Please design the flexible body of a flat vacuum cup, 200 mm over its free lip. Heights are in mm from the underside of the aluminium plate buried in it, positive towards the holder.

- Plate: 124 across, 6 thick, 13 port; four 8.7 bolt holes on a 40 circle, eight 13 holes on an 80 circle.
- Washers 11 across bear on the plate's bare underside at the bolt holes; the screw heads reach -7.6. Spacers of 8.5 pass up through the holes.
- The holder's flat flange, 60 across, stops at +11. Its spigot, just under 20, reaches down to +7. This joint must seal, and the bolt holes are under vacuum.

At -0.6 bar the cup lifts 50 kg level, from -30 to 200 °C. Work may be convex to 500 radius. Sheet of 1 mm must not dish, nor touch metal. The free lip may reach -34. We need 3,000 a year.

Work at 200 °C calls for silicone, here 55 Shore A, compression-moulded over the primed plate. It also fills the plate's eight holes, so it is keyed as well as bonded.

A 500 radius falls away by 95.5² / 1,000 = 9.1 over the 191 sealing land. The lip's plane is therefore at -25 and the rib tips at -12, a stroke of 13. The ribs support thin sheet and, before they squeeze, hold it 4.4 from the screw heads. The gaps between the arc ribs are 15 wide, face the bolt holes and lead air to the port.

On the back, a bead on 56 fits between the bolt holes' outer edges, at radius 24.35, and the flange's edge at 30. It stands 1.5 above the back face at +11, so the flange presses it flat. A 20 recess takes the spigot, and four pockets, 12 across, clear the washers.

The lip thins towards its rim to follow the work. The mould parts at that rim, outside the land, so flash cannot cause a leak.

The model, in FreeCAD:

```python
"""Cup body. The silicone moulding; the screws' seat, which is the plate's underside, is z = 0."""

from math import asin, cos, degrees, pi, radians, sin, tan

import FreeCAD as App
import Part
from FreeCAD import Vector

HEIGHT = 37.5  # lip's plane to the crest of the bead
BACK_Z = 36
BACK_D = 140.8  # at the foot of the wall
BACK_TOP_D = 140
BACK_EDGE_R = 4
SHOULDER_Z = 20
SHOULDER_D = 153
SHOULDER_COVE_R = 5
SHOULDER_EDGE_R = 2
BEAD_D = 56  # at its crest; it seals port and bolt holes against the holder
BEAD_R = HEIGHT - BACK_Z
LIP_D = 200
RIM_Z = 1.5
LAND_OUTER_D = 194  # the land seals on the work
LAND_INNER_D = 191
LIP_INNER_ANGLE = 35
ROOF_Z = HEIGHT - 19.5
ROOF_D = LAND_INNER_D - 2 * ROOF_Z / tan(radians(LIP_INNER_ANGLE))
ROOF_BLEND_R = 25
SECTION = {
    "roof": (ROOF_D, ROOF_Z),
    "inner land": (LAND_INNER_D, 0),
    "outer land": (LAND_OUTER_D, 0),
    "rim": (LIP_D, RIM_Z),
    "shoulder": (SHOULDER_D, SHOULDER_Z),
    "foot": (BACK_D, SHOULDER_Z),
    "edge": (BACK_TOP_D, BACK_Z),
}
SECTION_RADII = {
    "roof": ROOF_BLEND_R,
    "shoulder": SHOULDER_EDGE_R,
    "foot": SHOULDER_COVE_R,
    "edge": BACK_EDGE_R,
}
BOLTS = 4
BOLT_CIRCLE_D = 40
BOLT_HOLE_D = 8.7
POCKET_D = 12
SEAT_Z = HEIGHT - 12.5  # the bare plate rests on the washers
PILOT_D = 20
PORT_D = 13
PORT_MOUTH_R = 1.5
STROKE = 13
RIBS = 4  # in each ring
RIB_W = 8
RIB_GAP = 15
RIB_TIP_R = 1
RIB_ROOT_R = 0.5
OUTER_RING_D = 114
INNER_RING_D = 62
WELL_D = 53.5
WELL_Z = HEIGHT - 16.5
SPOKE_INNER_R = 9
SPOKE_OUTER_R = 23
RIB_ANGLE = 180 / BOLTS  # arcs and radial ribs are centred midway between the pockets, so the gaps face the bolt holes
PLATE_D = 124
PLATE_T = 6  # faced on both sides, since the mould's pins shut on it
PLATE_TOP_Z = SEAT_Z + PLATE_T
PLATE_CHAMFER = 0.5  # leaves no edge to cut the silicone
SEAT_CHAMFER = 0.3  # leads in the mould's pins and the spacers, and leaves the seat wide
KEY_HOLE_D = 13  # the silicone locks through these
KEY_CIRCLE_D = 80
KEY_HOLES = 8


def on_circle(d, count):
    """Evenly spaced points on a circle about the axis, the first on +x."""
    return [Vector(d / 2 * cos(2 * pi * i / count), d / 2 * sin(2 * pi * i / count), 0) for i in range(count)]


def make_insert_plate():
    """The plate that takes the pull to the screws; its underside, their seat, is z = 0."""
    plate = Part.makeCylinder(PLATE_D / 2, PLATE_T)
    holes = [Part.makeCylinder(PORT_D / 2, PLATE_T)]
    holes += [Part.makeCylinder(KEY_HOLE_D / 2, PLATE_T, p) for p in on_circle(KEY_CIRCLE_D, KEY_HOLES)]
    plate = plate.cut(holes)
    plate = plate.makeChamfer(PLATE_CHAMFER, [e for e in plate.Edges if isinstance(e.Curve, Part.Circle)])

    # Bolt holes, led in from the seat only: a covered chamfer would mould a feather edge in the screw's way
    holes = []
    for p in on_circle(BOLT_CIRCLE_D, BOLTS):
        holes.append(Part.makeCylinder(BOLT_HOLE_D / 2, PLATE_T, p))
        holes.append(Part.makeCone(BOLT_HOLE_D / 2 + SEAT_CHAMFER, BOLT_HOLE_D / 2, SEAT_CHAMFER, p))
    return plate.cut(holes)


def round_corner(before, point, after, radius):
    """Start, middle and end of the arc that rounds a corner between two straight lines."""
    u = (before - point).normalize()
    v = (after - point).normalize()
    half = u.getAngle(v) / 2
    bisector = (u + v).normalize()
    setback = radius / tan(half)
    return point + u * setback, point + bisector * (radius / sin(half) - radius), point + v * setback


def level_edges(part, z, inner_d, outer_d):
    """The edges at height z that lie between two diameters."""
    edges = []
    for edge in part.Edges:
        middle = edge.valueAt((edge.FirstParameter + edge.LastParameter) / 2)
        level = all(abs(p.z - z) < 0.01 for p in [middle] + [v.Point for v in edge.Vertexes])
        if level and inner_d < 2 * Vector(middle.x, middle.y, 0).Length < outer_d:
            edges.append(edge)
    return edges


def make_ribs(edges, height):
    """Ribs from the stroke's plane up, the outline drawn about +x and repeated around the axis."""
    rib = Part.Face(Part.Wire(edges)).extrude(Vector(0, 0, height))
    rib.translate(Vector(0, 0, STROKE))
    return [rib.rotated(Vector(0, 0, 0), Vector(0, 0, 1), RIB_ANGLE + i * 360 / RIBS) for i in range(RIBS)]


def cup_form():
    """Back, lip, bead, ribs and holes, before the plate; the lip's plane is z = 0."""
    # Back and lip
    points = [Vector(0, 0, ROOF_Z)]
    points += [Vector(d / 2, 0, z) for d, z in SECTION.values()]
    points.append(Vector(0, 0, BACK_Z))
    edges = []
    end = points[0]
    for name, before, point, after in zip(SECTION, points, points[1:], points[2:]):
        if name in SECTION_RADII:
            first, middle, last = round_corner(before, point, after, SECTION_RADII[name])
            edges.append(Part.LineSegment(end, first).toShape())
            edges.append(Part.Arc(first, middle, last).toShape())
            end = last
        else:
            edges.append(Part.LineSegment(end, point).toShape())
            end = point
    bead_outer = Vector(BEAD_D / 2 + BEAD_R, 0, BACK_Z)
    bead_inner = Vector(BEAD_D / 2 - BEAD_R, 0, BACK_Z)
    edges += [
        Part.LineSegment(end, bead_outer).toShape(),
        Part.Arc(bead_outer, Vector(BEAD_D / 2, 0, HEIGHT), bead_inner).toShape(),
        Part.LineSegment(bead_inner, points[-1]).toShape(),
        Part.LineSegment(points[-1], points[0]).toShape(),
    ]
    cup = Part.Face(Part.Wire(edges)).revolve(Vector(0, 0, 0), Vector(0, 0, 1), 360)

    # Two rings of arc ribs, each arc centred on a radial rib
    ribs = []
    for ring_d in (OUTER_RING_D, INNER_RING_D):
        span = 360 / RIBS - 2 * degrees(asin((RIB_GAP + RIB_W) / ring_d))
        a = radians(span / 2)
        inner_r = (ring_d - RIB_W) / 2
        outer_r = (ring_d + RIB_W) / 2
        x_in, y_in = inner_r * cos(a), inner_r * sin(a)
        x_out, y_out = outer_r * cos(a), outer_r * sin(a)
        x_tip = ring_d / 2 * cos(a) - RIB_W / 2 * sin(a)
        y_tip = ring_d / 2 * sin(a) + RIB_W / 2 * cos(a)
        ribs += make_ribs(
            [
                Part.Arc(Vector(x_out, -y_out, 0), Vector(outer_r, 0, 0), Vector(x_out, y_out, 0)).toShape(),
                Part.Arc(Vector(x_out, y_out, 0), Vector(x_tip, y_tip, 0), Vector(x_in, y_in, 0)).toShape(),
                Part.Arc(Vector(x_in, y_in, 0), Vector(inner_r, 0, 0), Vector(x_in, -y_in, 0)).toShape(),
                Part.Arc(Vector(x_in, -y_in, 0), Vector(x_tip, -y_tip, 0), Vector(x_out, -y_out, 0)).toShape(),
            ],
            ROOF_Z - STROKE,
        )
    cup = cup.fuse(ribs).removeSplitter()
    cup = cup.makeFillet(RIB_TIP_R, level_edges(cup, STROKE, 0, BACK_D))
    cup = cup.makeFillet(RIB_ROOT_R, level_edges(cup, ROOF_Z, 0, OUTER_RING_D + RIB_W + 1))

    # Centre well
    cup = cup.cut(Part.makeCylinder(WELL_D / 2, WELL_Z - STROKE, Vector(0, 0, STROKE)))

    # Four radial ribs in the well, stopping short of the port
    r = RIB_W / 2
    x1 = SPOKE_INNER_R + r
    x2 = SPOKE_OUTER_R - r
    spokes = make_ribs(
        [
            Part.LineSegment(Vector(x1, -r, 0), Vector(x2, -r, 0)).toShape(),
            Part.Arc(Vector(x2, -r, 0), Vector(SPOKE_OUTER_R, 0, 0), Vector(x2, r, 0)).toShape(),
            Part.LineSegment(Vector(x2, r, 0), Vector(x1, r, 0)).toShape(),
            Part.Arc(Vector(x1, r, 0), Vector(SPOKE_INNER_R, 0, 0), Vector(x1, -r, 0)).toShape(),
        ],
        WELL_Z - STROKE,
    )
    cup = cup.fuse(spokes).removeSplitter()
    cup = cup.makeFillet(RIB_TIP_R, level_edges(cup, STROKE, 0, WELL_D))
    cup = cup.makeFillet(RIB_ROOT_R, level_edges(cup, WELL_Z, 0, WELL_D - 1))

    # Port; the pilot's recess lays the plate and its chamfer bare
    recess_z = PLATE_TOP_Z - PLATE_CHAMFER
    cup = cup.cut(Part.makeCylinder(PORT_D / 2, HEIGHT))
    cup = cup.cut(Part.makeCylinder(PILOT_D / 2, HEIGHT - recess_z, Vector(0, 0, recess_z)))
    cup = cup.makeFillet(PORT_MOUTH_R, level_edges(cup, WELL_Z, 0, PORT_D + 1))

    # Bolt holes, with head pockets that lay the plate and its chamfers bare
    for p in on_circle(BOLT_CIRCLE_D, BOLTS):
        cup = cup.cut(Part.makeCylinder(BOLT_HOLE_D / 2, HEIGHT, p))
        cup = cup.cut(Part.makeCylinder(POCKET_D / 2, SEAT_Z + SEAT_CHAMFER, p))
    return cup


cup = cup_form().translated(Vector(0, 0, -SEAT_Z))

# The plate's room
result = cup.cut(make_insert_plate())
Part.show(result)
```
